In each of a wafer prealigner's three screw drives, a pair of bearings must be held in its housing against a peak thrust of 0.024 N m x 2π x 0.27 / 0.001 m = 41 N. The bearings are 13 mm across and stand 0.3 mm out of a housing 28 mm square; their outer rings' faces start at 10.1 mm diameter, while the inner ring, 6.9 mm across, and a 6 mm lead screw turn. Two M2.5 threads lie 10 mm either side of the axis, on a line square to a mounting plate that runs past 14 mm from the axis; the yearly need is 600, for a clean, dry room.

All this piece has to do is press on the outer rings and stay off whatever turns. A flat plate does that, laser-cut from 2 mm stainless 304 and brushed. It needs no step, because the rings stand proud of the housing and take the clamping force themselves.

The 10.5 mm hole leaves 1.25 mm of bearing surface on the outer ring and 1.8 mm of air round the inner one.

Taken as a bar between its screws, with the whole thrust at the middle, it sees 41 x 20 / 4 = 205 N mm. Beside the hole, 16.5 mm of width remains, with a section modulus of 16.5 x 2² / 6 = 11 mm³. That makes 19 MPa. The screws' own pull over the proud rings comes on top, and is by far the greater load. At 0.2 N m and a torque factor of 0.2, each pulls with 0.2 / (0.2 x 0.0025) = 400 N, about 4.1 mm outside the middle of the ring's bearing surface. That is 1650 N mm, or 150 MPa. The sum of 169 MPa stays below the 205 MPa at which annealed 304 yields, but not by much, so they are tightened to only 0.2 N m.

The outline is 27 mm square with 2 mm corners, so its edge stays 0.5 mm clear of the mounting plate.

CAD program (CadQuery, mm):

```python
"""Bearing cap."""

import cadquery as cq

CLEAR = {2: 2.2, 2.5: 2.7, 3: 3.4, 4: 4.5}
BEARING_CAP_T, BEARING_CAP_SCREWS, RING_CLEAR = 2, 20, 10.5
CAP_L, CAP_R = 27, 2


def both(size, middle=0):
    return middle - size / 2, middle + size / 2


cap = (
    cq.Workplane("XY")
    .rect(CAP_L, CAP_L)
    .extrude(BEARING_CAP_T)
    .edges("|Z")
    .fillet(CAP_R)
)
cap = cap.cut(cq.Workplane("XY").circle(RING_CLEAR / 2).extrude(BEARING_CAP_T))
cap = cap.cut(
    cq.Workplane("XY")
    .pushPoints([(0, y) for y in both(BEARING_CAP_SCREWS)])
    .circle(CLEAR[2.5] / 2)
    .extrude(BEARING_CAP_T)
)

result = cap
```
